- The outer of two concentric slip contacts on a mains cord that turns without end.
- Datum: its front edge.
- A wiper about 2.7 mm wide presses on the outside at 3 mm with 2.3 N. The track there must be 8 mm across.
- A plastic body, 10 mm across, is moulded over everything behind 7 mm and fills the inside.
- On the axis runs the other contact, 2.5 mm across, at the opposite pole of 230 V. At least 2 mm of plastic must lie between them.
- A stranded 0.75 mm² core comes from behind, 2.9 mm off the axis; its insulation ends at 10.5 mm. It is joined before moulding.
- 4.4 A, indoor air, occasional turning.
- Quantity: 200,000 a year.

A plain tube gives the round track directly, so I cut the ring from drawn cartridge brass, 8 mm outside with a 0.5 mm wall. The 7 mm bore leaves 2.25 mm of plastic round the inner contact.

The length is 10.5 mm. The first 7 mm is track, with room on both sides of the wiper. The other 3.5 mm is buried in the body, under 1.75 mm of plastic with the body widened as asked below, and holds the ring.

The core is joined in that buried part: a 1.4 mm slot, open at the rear edge, takes the bare strands, which are soldered into it. The slot is milled in one wall only, on the side where the core arrives. It starts 1.1 mm behind the end of the track, so the solder never meets the wiper.

A round hole would be simpler, but the strands would have to reach it through the bore. With the core 2.9 mm off the axis, the bare strands, about 1.1 mm thick, come within 2.9 - 0.55 - 1.25 = 1.1 mm of the inner contact, 0.9 mm too near. The slot lets them lie in the wall, but only if the core arrives in line with it. So I ask the body's designer to set the core's end 4 mm off the axis, and 4 - 0.55 - 1.25 = 2.2 mm of plastic remains. During soldering a 6.9 mm stainless steel plug fills the bore, so that neither strands nor solder stand further in; it comes out before the inner contact goes in.

The core, 2.3 mm over its insulation, then reaches 4 + 1.15 = 5.15 mm from the axis, which is outside the 10 mm body. So I also ask for a body 11.5 mm across, which leaves 5.75 - 5.15 = 0.6 mm of plastic over the core, and I ask the designer of the bearing that it turns in to widen that by the same 1.5 mm. The ring needs both changes: with the core left at 2.9 mm, the slot alone doesn't give the 2 mm.

After milling, the ring is tumbled, because a burr would scrape the wiper, and plated with 4 µm of nickel.

CAD program (FreeCAD, mm):

```python
"""Contact ring."""

import FreeCAD as App
import Part
from FreeCAD import Vector

CONTACT_D = 8
CONTACT_L = 10.5
CONTACT_WALL = 0.5
CONTACT_SLOT = 8.8  # centre of the slot's round end
CONTACT_SLOT_W = 1.4

slot = True

r = CONTACT_D / 2
ring = Part.makeCylinder(r, CONTACT_L).cut(
    Part.makeCylinder(r - CONTACT_WALL, CONTACT_L)
)
if slot:  # for the core's strands, out through the rear edge
    w = CONTACT_SLOT_W / 2
    left = Vector(-w, 0, CONTACT_SLOT)
    right = Vector(w, 0, CONTACT_SLOT)
    round_end = Part.Arc(left, Vector(0, 0, CONTACT_SLOT - w), right).toShape()
    sides = Part.makePolygon(
        [right, Vector(w, 0, CONTACT_L), Vector(-w, 0, CONTACT_L), left]
    )
    profile = Part.Face(Part.Wire([round_end] + sides.Edges))
    ring = ring.cut(profile.extrude(Vector(0, CONTACT_D, 0)))

result = ring
Part.show(result)
```
